On the clean side of the booth, an emergency stop button sits in the door column, 1,200 above ground. The column is a closed box, so the button has to be wired in the hand and then fixed from outside. Please design what carries it.

From the button's axis:
- The column's sheet is 1 mm stainless. It has a cut-out 34 wide and 42 high, which the button's contact blocks pass, and two M4 studs pointing out, 38 above and 38 below.
- The column's face is 145 wide.
- The button needs a hole of 22.3. Its red head is 40 across.

Someone in a hurry hits it hard; the button itself latches at 40 N. The face is visible and wiped with 70% isopropanol. 300 a year.

A flat plate over the cut-out is enough to carry the button. The button is clamped in it at the bench, the leads are pushed into its terminals, and the plate goes onto the two studs.

I laser-cut it from 1.5 stainless 304, brushed side out. It is 60 x 100 with corners of 6, so it laps the cut-out by 13 at the sides and 29 above and below, and rests on the column all round. Even if it hung on the studs alone, 40 N over 76 mm would give 760 N mm; beside the button's hole, a width of 37.7 is left, and the stress is 54 MPa. A harder blow goes into the column's sheet.

The stud holes are 4.5 and lie 38 from the axis. The button's head covers 20 of that, so there is room for a washer, a nut and the spanner.

The plate alone would show bare steel round the red head, where an emergency stop must have a yellow background (ISO 13850). So I have a yellow disc 60 across, as sold for 22 mm buttons, clamped in under the button's collar. The disc reaches 30 from the axis, as far as the plate's sides, and stays 3.5 clear of the studs' washers, which are 9 across.

The part in CadQuery (millimetres):

```python
"""Release plate."""

import cadquery as cq

STOUT = 1.5
CLEAR = {3: 3.4, 4: 4.5, 5: 5.5, 6: 6.6, 8: 9, 10: 11}
STOP_SEAT = 22.3  # the button is clamped in with a yellow disc 60 across under its collar
RELEASE_PLATE = (60, 100)
RELEASE_PITCH = 76


def row(pitch, count):
    return [(k - (count - 1) / 2) * pitch for k in range(count)]


RELEASE_STUDS = [(0, y) for y in row(RELEASE_PITCH, 2)]


def blank(w, h, t, r=3):
    """A flat plate on z = 0 with rounded corners."""
    return cq.Workplane("XY").rect(w, h).extrude(t).edges("|Z").fillet(r)


def pierce(body, points, d, plane="XY", reach=5):
    """Round holes through the sheet that lies at the plane."""
    holes = cq.Workplane(plane).pushPoints(points).circle(d / 2).extrude(reach, both=True)
    return body.cut(holes)


plate = blank(*RELEASE_PLATE, STOUT, r=6)
plate = pierce(plate, [(0, 0)], STOP_SEAT)
plate = pierce(plate, RELEASE_STUDS, CLEAR[4])

result = plate
```
